Needed: a fixed axle for the guide rollers of a rubber track, 1,800 a year.

The roller is 62 mm long and turns on two 6004 bearings (20 mm bore, 12 mm wide, inner ring 27 mm outside). They sit flush with its ends; between them its bore is 37 mm. The axle must hold the inner rings apart and still.

It stands between two frame plates, nominally 70 mm apart, which welding leaves anywhere from 68 to 72 mm. Each plate has a 9 mm hole or slot on the roller's axis for an M8 screw from outside. The screws reach 14 to 17 mm past the plates' inner faces. Shim washers 8.4 x 20 mm, 0.5 to 2.5 mm thick, are in stock for each end.

Worst load is 8 kN across the axle, when the drive stalls against the belt. Water and grit reach its ends.

The bearings fix most of this shape; the freedom lies in length, shoulder and steel. C45 bar is turned, since everything is round about one axis.

- Length: 67 mm. With a shim of 0.5 to 2.5 mm at each end it fills any gap from 68 to 72 mm.
- Journals: 20.01 mm, a light press in the inner rings, so they don't creep.
- Collar: 25 mm in diameter and 38 mm long. It sets the bearings flush with the roller's ends, and stays below the 27 mm ring so it can't rub a seal.
- Ends: M8, threaded 19 mm deep, so the screws don't bottom with the thinnest shim.

Each end carries 4 kN, at most 11 mm from the bearing's middle to the plate. That is 44 Nm, or 57 MPa in the drilled 20 mm section, low for C45. An 8 micron zinc coat protects it, with the fits masked.

The model, in build123d:

```python
"""Roller axle."""

from collections import defaultdict, namedtuple
from build123d import *

TRACK_W = 62
AXLE_D = 20
AXLE_COLLAR = 25
AXLE_SHIM = (8.4, 20, 1.5)  # one at each end of an axle, chosen from 0.5 to 2.5 to fill the room between the welded plates
ROLLER_BEARING = (20, 42, 12, 27)
BEAM_W = 70
AXLE_L = BEAM_W - 2 * AXLE_SHIM[2]
PITCH = {3: 0.5, 4: 0.7, 5: 0.8, 6: 1, 8: 1.25, 10: 1.5, 12: 1.5, 16: 1.5, 20: 1.5, 25: 1.5}  # from M12 on they are gland threads
CLEARANCE = {3: 3.4, 4: 4.5, 5: 5.5, 6: 6.6, 8: 9, 10: 11}
RIVET_NUT = {4: (6, 9.5), 5: (7, 10.5)}  # hole, and length as set
X, Y, Z = Vector(1, 0, 0), Vector(0, 1, 0), Vector(0, 0, 1)
SIDES = (-1, 1)
HANGING = (Align.CENTER, Align.CENTER, Align.MAX)
Bore = namedtuple("Bore", "kind at along d depth")


def axis(at, way):
    """A place whose z points along way."""
    way = Vector(way).normalized()
    return Plane(at, x_dir=Y if abs(way.X) > 0.9 else X, z_dir=way).location


def hole_sizes(kind, d):
    """The diameters of a Bore's hole and of its countersink."""
    if kind == "nut":
        return RIVET_NUT[d][0], RIVET_NUT[d][0] + 1
    return (CLEARANCE[d], 2.24 * d) if kind == "sunk" else (d, 0)


def drill(holes):
    """Cuts a list of Bores: plain, reamed, tapped (through), blind (tapped), sunk for an ISO 10642 head, or for a rivet nut."""
    alike = defaultdict(list)
    for h in holes:
        alike[h.kind, h.d, h.depth].append(axis(h.at, -Vector(h.along)))
    for (kind, d, depth), places in alike.items():
        with Locations(places):
            hole, sink = hole_sizes(kind, d)
            Cylinder(hole / 2, depth, align=HANGING, mode=Mode.SUBTRACT)
            if sink:
                with Locations((0, 0, 0.5)):
                    Cone(0, sink / 2 + 0.5, sink / 2 + 0.5, align=HANGING, mode=Mode.SUBTRACT)
            if kind == "blind":
                core, deep = d - PITCH[d], depth + 3 * PITCH[d]
                Cylinder(core / 2, deep, align=HANGING, mode=Mode.SUBTRACT)
                with Locations((0, 0, -deep)):
                    Cone(0, core / 2, 0.3 * core, align=HANGING, mode=Mode.SUBTRACT)


def outline(*corners):
    """A face through corners (x, y), rounded where they are (x, y, radius)."""
    face = Face(Wire.make_polygon([c[:2] for c in corners]))
    face = face if face.normal_at().Z > 0 else Face(Wire.make_polygon([c[:2] for c in reversed(corners)]))
    for x, y, r in (c for c in corners if len(c) == 3):
        face = face.fillet_2d(r, [face.vertices().sort_by_distance((x, y, 0))[0]])
    return face


JOURNAL_D = AXLE_D + 0.01


def axle_profile():
    r, half, collar = JOURNAL_D / 2, AXLE_L / 2, TRACK_W / 2 - ROLLER_BEARING[2]
    end = [(0, half), (r - 0.5, half), (r, half - 0.5), (r, collar), (AXLE_COLLAR / 2, collar)]
    return end + [(a, -b) for a, b in reversed(end)]


AXLE_HOLES = [Bore("blind", (0, 0, s * AXLE_L / 2), -s * Z, 8, 19) for s in SIDES]
profile = axle_profile()
holes = AXLE_HOLES

with BuildPart() as p:
    revolve(Plane.XZ * outline(*profile), Axis.Z)
    drill(holes)

result = p.part
```
